Small gear for a motor shaft, 300,000 a year. The shaft is 1.0 mm thick, plain, and stands 5 mm out of the motor's front face, our datum. A nose 2.5 mm across covers the first 0.5 mm.

It drives a nylon gear with 27 teeth: module 0.4, 20 degrees, profile shift -0.3, tip 11.3 mm. The axes are 7.2 mm apart and the ratio is 3 to 1. The nylon gear's teeth lie 2.6 to 4.6 mm from the datum, and can shift to 3.1 to 5.1 mm.

The motor is fitted with the pinion already on it, through a 5.2 mm hole that reaches 1.8 mm from the datum. Torque is 1.3 mN m at most, at speeds near 38,000 rpm. It must not slip on the shaft, in damp or warm rooms either.

A plain shaft leaves only a press fit to carry the torque, so the plastic must hold its size. Nylon swells in damp air and would loosen; acetal hardly does, and it runs well against the nylon gear. The bore is 0.95 mm on a 1.0 mm shaft, with a lead-in at one end.

Nine teeth give the ratio of 3. So few teeth are weak at the root, and a profile shift of +0.3 thickens them. It also leaves nearly 1 mm of wall between bore and root for the press fit. The tip circle is 4.6 mm, which passes the 5.2 mm hole with 0.3 mm all round.

Length is 3.4 mm. With its end flush with the shaft's, the teeth cover 1.6 to 5.0 mm from the motor, so the nylon gear keeps at least 1.9 mm of its 2 mm face in mesh wherever it floats. The shape is the same all along, and a straight-opening injection mould makes it.

The part in CadQuery (millimetres):

```python
"""Pinion. z = 0 is the end flush with the shaft's, 5 mm from the motor's front face; +z points to the motor, and the lead-in is at the motor's end."""

import math
import cadquery as cq

MODULE = 0.4
PINION_TEETH = 9
SHIFT = 0.3
BACKLASH = 0.08
PINION_D, PINION_L, PINION_PRESS = 4.6, 3.4, 0.05
MOTOR_SHAFT = 1


def polar(radius, angle):
    return radius * math.cos(math.radians(angle)), radius * math.sin(math.radians(angle))


def teeth(count, shift, tip_d):
    """Involute teeth, 20 degrees; one points along -x."""
    angle = math.radians(20)
    pitch_r = MODULE * count / 2
    base_r, root_r, tip_r = pitch_r * math.cos(angle), pitch_r - MODULE * (1.25 - shift), tip_d / 2
    mid_r = (base_r + tip_r) / 2
    thick = MODULE * (math.pi / 2 + 2 * shift * math.tan(angle)) - BACKLASH / 2

    def flank(r, side, tooth):
        roll = math.acos(min(base_r / r, 1))
        half = thick / (2 * pitch_r) + math.tan(angle) - angle - math.tan(roll) + roll
        return polar(r, 180 + tooth * 360 / count + side * math.degrees(half))

    wheel = cq.Workplane("XY").moveTo(*flank(root_r, -1, 0))
    for tooth in range(count):
        wheel = (
            wheel.lineTo(*flank(base_r, -1, tooth))
            .threePointArc(flank(mid_r, -1, tooth), flank(tip_r, -1, tooth))
            .threePointArc(polar(tip_r, 180 + tooth * 360 / count), flank(tip_r, 1, tooth))
            .threePointArc(flank(mid_r, 1, tooth), flank(base_r, 1, tooth))
            .lineTo(*flank(root_r, 1, tooth))
            .threePointArc(polar(root_r, 180 + (tooth + 0.5) * 360 / count), flank(root_r, -1, tooth + 1))
        )
    return wheel.close()


bore = (MOTOR_SHAFT - PINION_PRESS) / 2
shaft_hole = (
    cq.Workplane("XZ")
    .polyline([(0, 0), (bore, 0), (bore, PINION_L - 0.3), (bore + 0.12, PINION_L), (0, PINION_L)])
    .close()
    .revolve(360, (0, 0, 0), (0, 1, 0))
)

result = teeth(PINION_TEETH, SHIFT, PINION_D).extrude(PINION_L).cut(shaft_hole)
```
